Three of these hold a snow blower's turning chute down on its fixed outlet, 600 a year, each hung from the chute's steel ring by two M5 screws on an 80.5 mm radius, 14 degrees apart. Below the ring's underside lie a 2 mm plastic washer and the outlet's 4 mm flange, both of 73 mm outside radius, over a neck of 60 mm radius; a fixed bracket lies 16 mm below the ring, and stop screws begin at 90 mm radius. A pull of 100 N at the top of the chute can load one keeper with about 330 N upward, and it has to slide past the flange without grease, in ice and salt.

Sliding dry on painted steel calls for acetal. At 600 a year I mill the pieces from plate and tap them, which saves a mould.

Each is a 28 degree sector from 66 to 88 mm radius and 13 mm high. That clears the neck by 6 mm, the stop screws by 2 and the bracket by 3. A step of 73.4 mm radius and 6.6 mm depth makes room for washer and flange, with 0.4 mm of play at the side and 0.6 in height, so frost doesn't jam it.

What remains below is a hook 6.4 mm thick that reaches 7 mm under the flange. Even with 330 N at its very tip, 7.4 mm out, its 36 mm wide root sees only 10 MPa. The M5 threads run the full height, since plastic needs a long thread.

The part in CadQuery (millimetres):

```python
"""Keeper. Hangs under the ring, and hooks under the outlet's flange."""

import math
import cadquery as cq

FLANGE_T = 4
FLANGE_R = 73
SLIP_T = 2
KEEPER_R = (66, 88)
KEEPER_H = 13
KEEPER_SPAN = 14
KEEPER_SCREW_R = 80.5
KEEPER_SCREW_ANGLE = 7
SIDES = (-1, 1)  # right, left


def sin(angle):
    return math.sin(math.radians(angle))


def cos(angle):
    return math.cos(math.radians(angle))


def polar(radius, angle, centre=(0, 0)):
    return (centre[0] + radius * cos(angle), centre[1] + radius * sin(angle))


KEEPER_LEDGE = (FLANGE_R + 0.4, SLIP_T + FLANGE_T + 0.6)


def keeper_outline(inner):
    return (
        cq.Workplane("XY")
        .moveTo(*polar(inner, -KEEPER_SPAN))
        .lineTo(*polar(KEEPER_R[1], -KEEPER_SPAN))
        .threePointArc((KEEPER_R[1], 0), polar(KEEPER_R[1], KEEPER_SPAN))
        .lineTo(*polar(inner, KEEPER_SPAN))
        .threePointArc((inner, 0), polar(inner, -KEEPER_SPAN))
        .close()
    )


ledge = cq.Workplane("XY").circle(KEEPER_LEDGE[0]).extrude(-KEEPER_LEDGE[1])

keeper = (
    keeper_outline(KEEPER_R[0])
    .extrude(-KEEPER_H)
    .cut(ledge)
    .pushPoints([polar(KEEPER_SCREW_R, s * KEEPER_SCREW_ANGLE) for s in SIDES])
    .circle(5 / 2)  # M5
    .cutBlind(-KEEPER_H)
)

result = keeper
```
